Four round sockets at the back of a robot arm's base need a carrier that closes the opening behind them, 200 a year, in a dry room, with plugs pushed and pulled by hand. Measured from the centre of the opening, which is 72 x 44 mm in a flat cast face, M3 threads stand at x ±40, y ±26; the sockets are one with an M20 thread and a 26 mm flange and three with M12 threads and 15 mm flanges, all held by nuts from behind (14.2 mm across flats for M12), and the M12 plugs are 20 mm thick.

This is a flat plate with holes, so I laser-cut it from 2 mm aluminium 5052-H32 and anodise it black; nothing needs bending. At 88 x 60 mm it laps the opening by 8 mm all round, which gives the four 3.4 mm screw holes their land.

The layout follows the plugs and the nuts. The power socket gets a 20.4 mm hole at x -21. The M12 holes, 12.4 mm, stand at (6, 0), (27, 13) and (27, -13). Their closest centres are √(21² + 13²) = 24.7 mm apart, which leaves 4.7 mm between two 20 mm plugs.

Behind the panel, an M12 nut reaches 8.2 mm to its corners. At x 27 and y 13 that is 35.2 and 21.2 mm, inside the opening's 36 and 22 mm.

The model, in CadQuery:

```python
"""Connector panel."""

import cadquery as cq

PANEL_W = 88
PANEL_H = 60
PANEL_T = 2
PANEL_RIM = 8
SOCKETS = {"power": (-21, 0), "network": (6, 0), "enable": (27, 13), "stop": (27, -13)}  # with room for field-wired plugs of 20 mm
POWER_THREAD = 20
SIGNAL_THREAD = 12
CLEAR = {2: 2.4, 2.5: 2.9, 3: 3.4, 4: 4.5, 5: 5.5, 6: 6.6, 8: 9}

panel = (
    cq.Workplane("XY")
    .box(PANEL_W, PANEL_H, PANEL_T, centered=(True, True, False))
    .edges("|Z")
    .fillet(PANEL_RIM / 2)
    .faces(">Z")
    .workplane(origin=(0, 0, PANEL_T))
    .rarray(PANEL_W - PANEL_RIM, PANEL_H - PANEL_RIM, 2, 2)
    .hole(CLEAR[3])
)
for name, at in SOCKETS.items():
    panel = (
        panel.faces(">Z")
        .workplane(origin=(0, 0, PANEL_T))
        .pushPoints([at])
        .hole((POWER_THREAD if name == "power" else SIGNAL_THREAD) + 0.4)
    )

result = panel
```
